- The inner pole of a ring-shaped brake magnet. It carries the flux from the yoke to an armature plate in front.
- Datum: the yoke's front face, z = 0, on which the armature lands when the magnet is on.
- The core must never touch the armature, or it could stick when the current stops. The gap should still be as small as it can be made without fitting by hand.
- Yoke: bore 42 mm from z = 15 to 18.2; behind it a recess of 44.9 mm from z = 18.5 to the rear face at z = 20. The recess's floor is held to ±0.02 from the front.
- Coil around the core: 42.4 mm inside.
- A 19.5 mm steel shaft turns inside it.
- The magnet pulls the core toward the armature.
- 3,000 a year.

I let a shoulder set the gap. The core is pressed in from the rear until its 44.5 mm rim meets the recess's floor. From rim to pole face it measures 18.45 mm, so it stands 0.05 mm behind the yoke's face. With ±0.02 on each piece the gap stays between 0.01 and 0.09 mm, and it never closes.

The rim also faces the right way: the magnet's pull draws it tighter against its stop.

Only the seat at the rear is 42.04 mm, for a grip of 0.04 mm. Ahead of it the core is 41.5 mm, so it slips through the yoke without scraping, and the coil fits over it.

The bore is 31 mm. That leaves about 600 mm² of iron, and 5.75 mm of air to the shaft, so little flux strays into it. Mild steel S235 carries the flux and is cheap. The core is turned from tube in one chucking, faced to length and zinc-plated, with its working faces masked.

The part in OpenSCAD (millimetres):

```openscad
// Brake core.

$fn = 96;

LEAD_IN = 0.5;
SHRINK_GRIP = 0.04;
BRAKE_L = 20;
BRAKE_BORE = 31;
BRAKE_POCKET_DEPTH = 15;
CORE_D = 42;
CORE_RIM_D = 44.5;
CORE_RIM_T = 1.5;
RESIDUAL_GAP = 0.05;  // the inner pole stands back, so that the armature can't stick

CORE_SEAT = CORE_D + SHRINK_GRIP;
CORE_OUTSIDE = [
    [CORE_D - 1.1, RESIDUAL_GAP],
    [CORE_D - 0.5, RESIDUAL_GAP + 0.3],
    [CORE_D - 0.5, BRAKE_POCKET_DEPTH - 1],
    [CORE_SEAT, BRAKE_POCKET_DEPTH],
    [CORE_SEAT, BRAKE_L - CORE_RIM_T],
    [CORE_RIM_D, BRAKE_L - CORE_RIM_T],
    [CORE_RIM_D, BRAKE_L]
];

// points are [diameter, z]
module half_section(points) {
    polygon([for (p = points) [p[0] / 2, p[1]]]);
}

module core() {
    rotate_extrude()
        half_section(concat(CORE_OUTSIDE, [
            [BRAKE_BORE, BRAKE_L],
            [BRAKE_BORE, RESIDUAL_GAP + LEAD_IN],
            [BRAKE_BORE + 2 * LEAD_IN, RESIDUAL_GAP]
        ]));
}

core();
```
